A spin rinse dryer's bowl needs a rigid mouth for its inflatable door seal to press on. Measured from the front face of the surrounding 6 mm face plate, which has a 327.2 mm opening, the bowl's shell (320 mm bore, 326 mm outside) begins 14 mm behind, and the back of the closed door stands 10 mm in front. The rubber seal is 317 mm across when let down, reaches from the door's back to 6 mm behind the datum, swings in on a side hinge and is blown up to 2 bar against the ring, in deionised water and nitrogen at up to 70 °C; the yearly need is 40.

The let-down seal has only 1.5 mm of room all round, so the mouth has to be round. I turn it from a rolled ring of 316L, which welds to the shell and the face plate.

The bore is 320 mm, level with the shell, so water meets no step. The ring is 22.5 mm long and stands 8.5 mm out of the face plate, which leaves 1.5 mm to the door's back. A 0.5 × 1 mm chamfer at the mouth keeps a sharp edge away from the rubber.

Outside, a 327 mm neck fits the plate's opening, and a 330 mm shoulder stops against the plate's back and sets the depth without a gauge. Behind the shoulder the wall is 5 mm. The shell's 3 mm wall butts against it and leaves a 2 mm step for the outer weld.

The neck's wall is 3.5 mm. Seal pressure stretches it with 0.2 MPa × 160 / 3.5 = 9 MPa, which is little for this steel.

CAD program (OpenSCAD, mm):

```openscad
// Bowl ring. z = 0 is its front end, 8.5 in front of the face plate's front face, and z points out to the door.
// FACE_Z and RING_Z count from a plane 11 in front of that face.

$fn = 360;

FACE_Z = -11;
FACE_T = 6;
BORE = 320;
RING_D = 330;
RING_NECK = 327;  // the face plate sits on its shoulder
RING_Z = -2.5;
RING_L = 22.5;
RING_STEP = FACE_Z - FACE_T - RING_Z;
RING_OUTSIDE = [[RING_NECK - 1, 0], [RING_NECK, -0.5], [RING_NECK, RING_STEP], [RING_D, RING_STEP], [RING_D, -RING_L]];
RING_INSIDE = [[BORE, -RING_L], [BORE, -1], [BORE + 1, 0]];

// A profile of [diameter, z], revolved about z.
module turned(profile) {
    rotate_extrude()
        polygon([for (p = profile) [p[0] / 2, p[1]]]);
}

turned(concat(RING_OUTSIDE, RING_INSIDE));
```
